In a sliding gear puller, each hook is clamped between two of these pieces, which also hang it on the crossbar's rail. Heights are from the rail's underside, y from the middle plane.

- Rail: 23 mm wide, 9 mm tall. Above it the bar is 13 mm wide, with a 1.5 mm root radius.
- Hook's head: 22 mm thick, 32 mm wide, 8.5 mm tall, directly under the rail. Below it the hook narrows; its shank is 14 mm thick.
- Two M6 x 50 bolts pass through both pieces and the hook, 23 and 40 mm below the rail.
- Tightened, they must lock the slider anywhere on the rail. Slackened, it slides but can't drop.
- Load: 15 kN from hook to rail per piece, not through the bolts; the slider may cock.
- Everything stays within y = 35 mm.
- Four per tool, two facing two: 32,000 a year.

At this number one forging has to fit all four places, so the piece is symmetric left to right. It is drop forged in 42CrMo4, hardened, plated and baked.

A single straight groove takes both the rail and the hook's head: 17.5 mm of steel in 17.65 mm. Its lips reach in to y = 8 mm, and overlap the rail by 3.5 mm and the head by 3 mm. They carry the pull, and the 6.6 mm bolt holes leave the bolts free of it.

The lips try to bend the wall open, so the groove ends in half rounds, R3.2 above and R4 below, with at least 10 mm of wall behind them. An even 15 kN gives about 320 MPa there. A cocked slider gives several times that, to be tested.

Only a pad at the foot touches the shank: 4 mm tall at the sides and 3 mm in the middle, where the recess cuts into it. The face above is relieved by 1 mm, so the bolts rock the piece onto the rail's side.

The model, in build123d:

```python
"""Cheek."""

from build123d import *

DRAFT, EDGE_R, CORNER_R, STOCK = 6, 1.5, 2, 1
RAIL_H = 9
RAIL_W = 23
CHEEK_TOP, CHEEK_BOTTOM, PLATE_W, CHEEK_R, WAIST_R = 20, -49.5, 30, 3, 40
BULGE_W, BULGE_BOTTOM, BULGE_SAG = 33, -15.5, 4
RIB_X, RIB_Z, RIB_L, RIB_R = 12, 4, 28, 3
BOLT_Z = (-23, -40)
BOLT_HOLE = 6.6
PARTING_Y, PLATE_Y, BULGE_Y = 15, 21, 25.5  # from the arm's middle plane
PAD_TOP, RELIEF = -44.5, 1  # the cheek rocks on a pad at its foot, so the bolts draw it onto the rail
PLAY, SIDE_PLAY = 0.15, 0.1  # one groove spans the rail and the hook's head
LOWER_ROOT_D, UPPER_ROOT_D = 7.938, 6.35  # its flanks run out in half rounds that lie deeper than its floor
RECESS_W, RECESS_Z, RECESS_Y = 23, (-17, -46), 15  # it lightens the plate's inner side
SHANK_T = 14
HEAD_T = 22
HEAD_H = 8.5
GROOVE_Y = (RAIL_W + SIDE_PLAY) / 2
HEAD_Z = (-PLAY / 2, -PLAY / 2 - HEAD_H)
GROOVE_LOW, GROOVE_HIGH = HEAD_Z[1], RAIL_H + PLAY / 2
ROOTS = [  # diameter, and y and z of the centre
    (LOWER_ROOT_D, HEAD_T / 2, GROOVE_LOW + LOWER_ROOT_D / 2), (UPPER_ROOT_D, GROOVE_Y, GROOVE_HIGH - UPPER_ROOT_D / 2)]
BOTTOM = (Align.CENTER, Align.MIN)


def front_rim(part):
    """The edges round the face that lies furthest toward -y."""
    return part.faces().sort_by(Axis.Y)[0].edges()


def both_sides(half):
    """A whole outline from the corners of its right half."""
    return [*half, *[(-x, y) for x, y in reversed(half) if x]]


def cheek_forging():
    parting, side = Plane.XZ.offset(PARTING_Y), BULGE_BOTTOM + BULGE_SAG
    with BuildSketch(parting) as bulge:
        with BuildLine():
            sides = Polyline(both_sides([(BULGE_W / 2, side), (BULGE_W / 2, CHEEK_TOP)]))
            ThreePointArc(sides @ 0, (0, BULGE_BOTTOM), sides @ 1)
        make_face()
        fillet(bulge.vertices(), CHEEK_R)
    with BuildSketch(parting) as plate:  # it widens into the bulge
        Polygon(*both_sides([(PLATE_W / 2, CHEEK_BOTTOM), (PLATE_W / 2, BOLT_Z[0]), (BULGE_W / 2 - 0.2, side + 2 * CHEEK_R)]), align=None)
        fillet(plate.vertices().group_by(Axis.Y)[1], WAIST_R)
        fillet(plate.vertices().group_by(Axis.Y)[0], CHEEK_R)
    with BuildPart() as rib:
        with BuildSketch(Plane.YZ):
            Ellipse(RIB_R, RIB_L / 2)
            split(bisect_by=Plane.YZ)
        revolve(axis=Axis.Z)
    with BuildPart() as recess:
        with BuildSketch(Plane.XZ.offset(SHANK_T / 2 - STOCK)):
            with Locations((0, RECESS_Z[1])):
                RectangleRounded(RECESS_W, RECESS_Z[0] - RECESS_Z[1], 2 * CORNER_R, align=BOTTOM)
        extrude(amount=RECESS_Y - SHANK_T / 2 + STOCK, taper=DRAFT + 2)
        fillet(front_rim(recess), CORNER_R)
    with BuildPart() as cheek:
        for outline, face_y in ((plate, PLATE_Y), (bulge, BULGE_Y)):
            extrude(outline.sketch, amount=face_y - PARTING_Y, dir=(0, -1, 0), taper=DRAFT)
            fillet(front_rim(cheek), EDGE_R)
            extrude(outline.sketch, amount=PARTING_Y - SHANK_T / 2 + STOCK, dir=(0, 1, 0), taper=DRAFT)
        on_plate = cheek.edges().filter_by(GeomType.CIRCLE).filter_by(lambda e: abs(e.center().Y + PLATE_Y) < 0.01)
        fillet(on_plate.sort_by(SortBy.LENGTH)[-1], CORNER_R)  # the bulge's foot
        with Locations(*[(x, 0.5 - BULGE_Y, RIB_Z) for x in (-RIB_X, RIB_X)]):
            add(rib.part)
        add(recess.part, mode=Mode.SUBTRACT)
    return cheek.part


with BuildPart() as cheek:
    add(cheek_forging())
    split(bisect_by=Plane.XZ.offset(SHANK_T / 2))
    with BuildSketch(Plane.YZ):  # relief, groove and roots
        with Locations((0, PAD_TOP)):
            Rectangle(SHANK_T + 2 * RELIEF, CHEEK_TOP - CHEEK_BOTTOM, align=BOTTOM)
        Polygon(*both_sides([(GROOVE_Y, z) for d, y, z in ROOTS]), align=None)
        for d, y, z in ROOTS:
            with Locations((0, z)):
                SlotCenterToCenter(2 * y, d)
    extrude(amount=BULGE_W, both=True, mode=Mode.SUBTRACT)
    with Locations(*[Plane.XZ.offset(PLATE_Y) * Pos(0, z) for z in BOLT_Z]):
        Hole(BOLT_HOLE / 2)

result = cheek.part
```
